We need the part that ends the pole of a small wind turbine and carries its removable head.

- Pole: steel pipe, 48.3 x 4.5 mm, upright and coaxial. The part stays on the pole for good; the head comes off with hand tools.
- Head: its flange is 112 mm across, with a flat underside, which is the datum. In that face is a centring recess, 54 mm across and 3 mm deep, its mouth chamfered 0.8 mm, round a 36 mm cable hole. Four M12 screws on a 78 mm circle reach 14.5 mm below the datum.
- Cable, splices and their hanger pass down the middle; keep the 36 mm free.
- The joint is also the earth path from head to pole, so it needs bare metal contact.
- Storm load: 748 N sideways, 186 mm above the datum, besides 12 kg of head.
- Outdoors, -40 to 80 °C, rain. 5,000 a year.

The flange has to join a pipe for good and a head for a while, so it is welded below and tapped above. S235 welds readily to the pipe, and the round shape is turned from bar.

The pipe enters a socket of 48.9 mm, 8.5 mm deep. Its thin lip, 0.8 mm wide and 3 mm high, melts into the weld. There the storm gives 748 N x 203.5 mm = 152 N m, or 24 MPa in the pipe's 6,213 mm³.

A raised face of 97 mm stands 2.5 mm above the rim. It stays bare for earthing, while the rim is painted; paint on the rim can't hold the joint open. With the 12 mm disc it gives the M12 threads 14.5 mm, all that the screws reach. If one diagonal pair took the whole moment, a screw would feel 139 N m / 78 mm = 1.8 kN.

A 53.5 mm spigot centres the head. It is 2.5 mm high, so it never bottoms in the 3 mm recess.

The model, in OpenSCAD:

```openscad
// Pole flange, drawn upside down: the head's side points to -z. The raised face, on which the head's datum rests, lies at z = -2.5.

$fn = 144;

LEAD_IN = 0.5;  // chamfer on the raised face's edge, and the straight end of the lip beyond its blend
POLE_D = 48.3;
POLE_FLANGE_D = 102;
POLE_FLANGE_T = 12;
FLANGE_HUB = 3;  // blend round the tube
FLANGE_LAND = 0.8;  // its lip, which melts into the weld
FLANGE_EDGE = 0.8;  // the edges' chamfer
SOCKET = 5.5;  // the socket's depth in the disc; the lip adds FLANGE_HUB
SOCKET_PLAY = 0.6;
CABLE_HOLE_D = 36;
FLANGE_SCREWS = 4;
FLANGE_PCD = 78;
FLANGE_THREAD = 12;
FACE_D = 97;  // the pole flange's raised face, on which the screws clamp steel on steel
FACE_H = 2.5;
PILOT_D = 54;  // the head's recess, which the spigot enters with PILOT_PLAY
PILOT_DEPTH = 3;
PILOT_PLAY = 0.5;
SPIGOT_D = PILOT_D - PILOT_PLAY;
SPIGOT_H = FACE_H + PILOT_DEPTH - PILOT_PLAY;
SPIGOT_ROOT = 1;
SPIGOT = [
    [CABLE_HOLE_D / 2, -SPIGOT_H, -FLANGE_EDGE],
    [SPIGOT_D / 2, -SPIGOT_H, -FLANGE_EDGE],
    [SPIGOT_D / 2, -FACE_H, SPIGOT_ROOT],
    [FACE_D / 2, -FACE_H, -LEAD_IN],
    [FACE_D / 2, 0, SPIGOT_ROOT]
];
ARC_STEPS = 8;  // facets of a rounded corner
eps = 0.01;

function xy(corner) = [corner[0], corner[1]];
function unit(v) = v / norm(v);

// The points of a square corner p, where u and v point to its neighbours.
function corner_points(p, u, v, size) =
    size > 0 ? [for (i = [0 : ARC_STEPS])
                   let (a = 90 * i / ARC_STEPS)
                   p + size * (u + v - v * cos(a) - u * sin(a))]
    : size < 0 ? [p - size * u, p - size * v]
    : [p];

// A closed outline of [radius, height] corners; a third number rounds its corner, or chamfers it if negative.
module half_section(corners) {
    n = len(corners);
    polygon([
        for (i = [0 : n - 1])
            let (p = xy(corners[i]),
                 u = unit(xy(corners[(i + n - 1) % n]) - p),
                 v = unit(xy(corners[(i + 1) % n]) - p),
                 size = len(corners[i]) == 3 ? corners[i][2] : 0)
            for (point = corner_points(p, u, v, size)) point
    ]);
}

// A weld-on flange with its rim's joint side on z = 0: the corners of its pilot, a socket for the tube, and a blend round it.
module flange_section(d, thickness, tube_d, pilot) {
    socket = (tube_d + SOCKET_PLAY) / 2;
    top = thickness + FLANGE_HUB;
    half_section(concat(pilot, [
        [d / 2, 0, -FLANGE_EDGE],
        [d / 2, thickness, -FLANGE_EDGE],
        [socket + FLANGE_LAND, thickness, FLANGE_HUB - LEAD_IN],
        [socket + FLANGE_LAND, top],
        [socket, top],
        [socket, thickness - SOCKET],
        [CABLE_HOLE_D / 2, thickness - SOCKET]
    ]));
}

difference() {
    rotate_extrude()
        flange_section(POLE_FLANGE_D, POLE_FLANGE_T, POLE_D, SPIGOT);
    for (i = [0 : FLANGE_SCREWS - 1])
        rotate([0, 0, i * 360 / FLANGE_SCREWS])
            translate([FLANGE_PCD / 2, 0, -FACE_H - eps])
                cylinder(d = FLANGE_THREAD, h = FACE_H + POLE_FLANGE_T + 2 * eps);
}
```
